The upright wall at the back of a pallet truck's drive frame joins the frame's plates, and the lift reaches through it. y runs from the centre line, z from the floor.

- Welded to its front: webs (y ±124–139), deck (z 269–289), shelves (z 120–135), cylinder ribs (y ±45–55), link lugs (y ±159–171 and ±229–241). Skirt rails (z 30–42) meet its foot at y ±275.
- The cylinder enters from behind within y ±43.2, lowest point z 52. Fork brackets, y ±42 with their pin, pass up to z 337.
- Link pairs at y ±172 to 228 reach up to z 123, and enter from 70 mm lower.
- Fork lugs at y ±157–169 sweep z 151–285.
- Cables at y ±109–121 sweep z 56–217.
- M6 screws: y ±297 at z 80, 190, 300; and y 280, z 324.
- Room: y ±310, z 30 to 336, where the cover begins; below z 60, y ±280 for scanner sight.
- Load: cylinder 15 kN down, links 4 kN up each side.
- 300 a year.

Everything here is an opening or a seam in one plane, so the wall is a single laser-cut S355 plate, 15 mm thick. The M6 holes are threaded straight into it after welding, with 2.5 diameters of thread.

- The middle bay is 88 mm wide and open at the top, because the fork brackets rise past the wall. Its sill at z 50 lets the cylinder in with 2 mm to spare and leaves a 20 mm strip that ties the two halves.
- The link slots are 58 mm wide, 1 mm clear each side, and open at the bottom so that the links can enter from below. They end at z 128.
- The lug slots are 18 mm wide, 3 mm clear each side. They start at z 146, which leaves an 18 mm bridge above the link slots.
- The cable slots are 18 mm wide and stop at y 124, where the web's seam begins.
- The wall is 614 mm wide, and 550 mm below z 60 to keep out of the scanners' view.

Cut edges are broken by 0.3 mm for hands.

The model, in CadQuery:

```python
"""Rear wall, drawn flat: its x is the brief's y, its y the brief's z, and its z runs rearward from the welded front face."""

import cadquery as cq

REAR = 185
CLEARANCE = 30
SKIRT = 60
SHELL_T = 3
RIM_HIGH = 335
CROWN = 388
BACK_SCREW_Y = 297
BACK_SCREW_Z = (80, 190, 300)
EDGE_BREAK = 0.3  # on cut edges that a hand can meet; large plates are sanded to it at the bench, before welding and coating
FRAME_T = 15
WALL_X, WALL_HALF, WALL_FOOT = REAR - SHELL_T - FRAME_T, 307, 275  # below the shell it is narrower than the forks, out of the scanners' way
SHELF_Z = 120
SHELF_TOP = SHELF_Z + FRAME_T
BAY = (44, 50)
LINK_SLOT, LUG_SLOT, CABLE_SLOT = (29, 128), (154, 172, 146, 312), (115, 18, 44, 225)
FORK_Y = 200
BATTERY = (186, 146, 168)
STRAP_Y = 280
BATTERY_X, BATTERY_TOP = WALL_X - BATTERY[0], SHELF_TOP + BATTERY[2]
STRAP_SCREWS = (BATTERY_X - 18, BATTERY_TOP + 21)  # x of the foot's screw, z of the tab's
SIDES = (-1, 1)  # near, far
WALL_M6 = [(s * BACK_SCREW_Y, z) for s in SIDES for z in BACK_SCREW_Z] + [(STRAP_Y, STRAP_SCREWS[1])]


def window(x0, x1, y0, y1, r=0):
    block = cq.Workplane("XY").center((x0 + x1) / 2, (y0 + y1) / 2).rect(x1 - x0, y1 - y0).extrude(FRAME_T)
    return block.edges("|Z").fillet(r) if r else block


slots = (
    window(FORK_Y - LINK_SLOT[0], FORK_Y + LINK_SLOT[0], 0, LINK_SLOT[1], 3)
    .union(window(*LUG_SLOT, 3))
    .union(window(CABLE_SLOT[0] - CABLE_SLOT[1] / 2, CABLE_SLOT[0] + CABLE_SLOT[1] / 2, *CABLE_SLOT[2:], 6))
)

wall = (
    window(-WALL_HALF, WALL_HALF, SKIRT, RIM_HIGH)
    .union(window(-WALL_FOOT, WALL_FOOT, CLEARANCE, RIM_HIGH))
    .cut(window(-BAY[0], BAY[0], BAY[1], CROWN, 5))
    .cut(slots)
    .cut(slots.mirror("YZ"))
)

# Breaks the cut edges on both faces of the plate.
wall = wall.faces("<Z or >Z").edges().chamfer(EDGE_BREAK)

wall = wall.faces(">Z").workplane(origin=(0, 0, 0)).pushPoints(WALL_M6).hole(6)

result = wall
```
